- Small bridge at the rear of a snake robot's head. It joins two walls just ahead of the neck hinge and supports the block under the steering gear.
- Distances are ahead of the hinge axis; heights are from the walls' shoulders.
- Walls: PVC, 10.5 to 15.5 mm either side of centre. Their shoulders, at height 0, run from 8 to 16 mm ahead; further forward the walls rise past this part.
- The gear block's underside is at height 5 mm.
- Two 2.5 mm screws come down through the block, 14 mm ahead and 6 mm either side, and end at −2.5 mm.
- Between them a loose 3 mm dowel stands in the block and must not drop out below.
- The neck's own deck swings past at the same height, with a nose of 10 mm radius about the hinge.
- Steering torque peaks at 4.7 N m. One a year.

Walls, block and swinging neck leave a slot 5 mm high, so this is a milled piece of 5 mm PVC, cemented to PVC all round.

In plan it is a T. The rear, 31 mm wide, lies on both shoulders; from 16 mm ahead it narrows to 20.9 mm and fits between the walls, which keeps them apart. It runs on to 28 mm ahead for a longer cemented seam. Round reliefs in the inside corners let the walls' square corners seat.

The rear edge is 9 mm from the hinge and hollowed to a 10.4 mm radius, so the neck's nose passes with 0.4 mm to spare.

Two 2 mm pilots go right through and give the screws 5 mm of thread. Between them the board is left solid and forms the floor under the dowel. The dowel takes the steering torque in the block, so these screws mainly hold the gear down.

The model, in build123d:

```python
"""Head deck. x runs back from the nose panel, so the hinge is at x = 142; z = 0 is the height of the walls' shoulders."""

from build123d import *

PITCH = 94
HEAD_LENGTH = 142  # nose panel to the neck's hinge
BOARD = 5  # what enters a notch is faced to this from 6 mm board
GLUE_GAP = 0.1  # a notch is so much wider than what is cemented into it
RELIEF_R = 1.6  # clears the router's radius out of inside corners
LARGE_PILOT = 2
SECTOR_DOWEL = (-14, 0)
SECTOR_SCREWS = [(SECTOR_DOWEL[0], y) for y in (-6, 6)]
SPINE_IN = 10.5  # inner face of a wall
SPINE_OUT = SPINE_IN + BOARD
DECK_END, DECK_CRADLE = PITCH - 9, 0.4  # it is hollowed round the next deck's nose
LUG_R = 10
RIB_X = 78
WALL_HORN = 114
WALL_SHOULDER = HEAD_LENGTH - PITCH + RIB_X


def box_sketch(x0, x1, y0, y1, radius=0):
    with BuildSketch(mode=Mode.PRIVATE) as sketch:
        with Locations(((x0 + x1) / 2, (y0 + y1) / 2)):
            RectangleRounded(x1 - x0, y1 - y0, radius) if radius else Rectangle(x1 - x0, y1 - y0)
    return sketch.sketch


def reliefs(*corners):
    """Round reliefs at inside corners; each corner comes with the diagonal that points into the open."""
    with BuildSketch(mode=Mode.PRIVATE) as sketch:
        with Locations([(x + dx * RELIEF_R * 0.65, y + dy * RELIEF_R * 0.65) for x, y, dx, dy in corners]):
            Circle(RELIEF_R)
    return sketch.sketch


def mortise(x0, x1, y0, y1):
    """A notch or mortise with its play for cement and its four reliefs."""
    x0, x1, y0, y1 = x0 - GLUE_GAP / 2, x1 + GLUE_GAP / 2, y0 - GLUE_GAP / 2, y1 + GLUE_GAP / 2
    return box_sketch(x0, x1, y0, y1) + reliefs((x0, y0, 1, 1), (x1, y0, -1, 1), (x0, y1, 1, -1), (x1, y1, -1, -1))


def holes(places, diameter):
    """Through holes in the part that is being built."""
    with Locations(*places):
        Hole(diameter / 2)


with BuildPart() as deck:
    with BuildSketch():
        add(box_sketch(WALL_HORN, HEAD_LENGTH + DECK_END - PITCH, -SPINE_OUT, SPINE_OUT))
        for y in (-SPINE_IN - 2 * BOARD, SPINE_IN):
            add(mortise(0, WALL_SHOULDER, y, y + 2 * BOARD), mode=Mode.SUBTRACT)
        with Locations((HEAD_LENGTH, 0)):
            Circle(LUG_R + DECK_CRADLE, mode=Mode.SUBTRACT)
    extrude(amount=BOARD)
    holes([(HEAD_LENGTH + x, y) for x, y in SECTOR_SCREWS], LARGE_PILOT)

result = deck.part
```
